- Softens the blow when a linear carriage overruns and meets the fixed stop at the end of its rail.
- Rail: 12 mm wide and 8 mm high. Heights below are from its foot.
- Stop: a metal block that straddles the rail, with a flat face 20 mm wide, from 2 to 12.5 mm high. The buffer sits on this face.
- Carriage: its end face is 26 mm wide, from 3 to 12.5 mm high, and also straddles the rail.
- Worst case: 10 kg at 500 mm/s, shared by two buffers, so 0.63 J each. This is a fault, not normal duty.
- After first touch the carriage may run on 3 mm at most.
- Greased rail, room temperature.
- 150 a year.

The buffer has to fill the overlap of two faces that both straddle a rail, so it is an arch: 20 mm wide, 3 to 12.5 mm high, with a gap 12.6 mm wide that ends 8.3 mm above the rail's foot. It clears the rail by 0.3 mm and does not drag on it.

NBR stands the rail's grease. The shape is flat, so it is laser-cut from 4 mm sheet and bonded to the stop.

The arch has about 123 mm² of face. With rubber of some 8 N/mm² stiffness, 0.63 J squashes it by √(2 × 630 × 4 / (8 × 123)) = 2.3 mm, inside the 3 mm allowed. That is more than half its thickness, which is acceptable for a rare crash but not for daily use. The estimate needs a test.

CAD program (FreeCAD, mm):

```python
"""Rail buffer."""

import FreeCAD as App
import Part
from FreeCAD import Vector

RAIL12 = (12, 8, 25, 27, 45.4, 13, 20, 20)
STOP_W = 20
STOP_Z = (2, 12.5)
BUFFER_T = 4


def rect(x0, x1, y0, y1, r=0):
    plate = Part.makeBox(BUFFER_T, x1 - x0, y1 - y0, Vector(0, x0, y0))
    if r:
        corners = [e for e in plate.Edges if e.BoundBox.XLength > BUFFER_T / 2]
        plate = plate.makeFillet(r, corners)
    return plate


part = rect(-STOP_W / 2, STOP_W / 2, STOP_Z[0] + 1, STOP_Z[1], 1)
part = part.cut(rect(-RAIL12[0] / 2 - 0.3, RAIL12[0] / 2 + 0.3, 0, RAIL12[1] + 0.3))

result = part
Part.show(result)
```
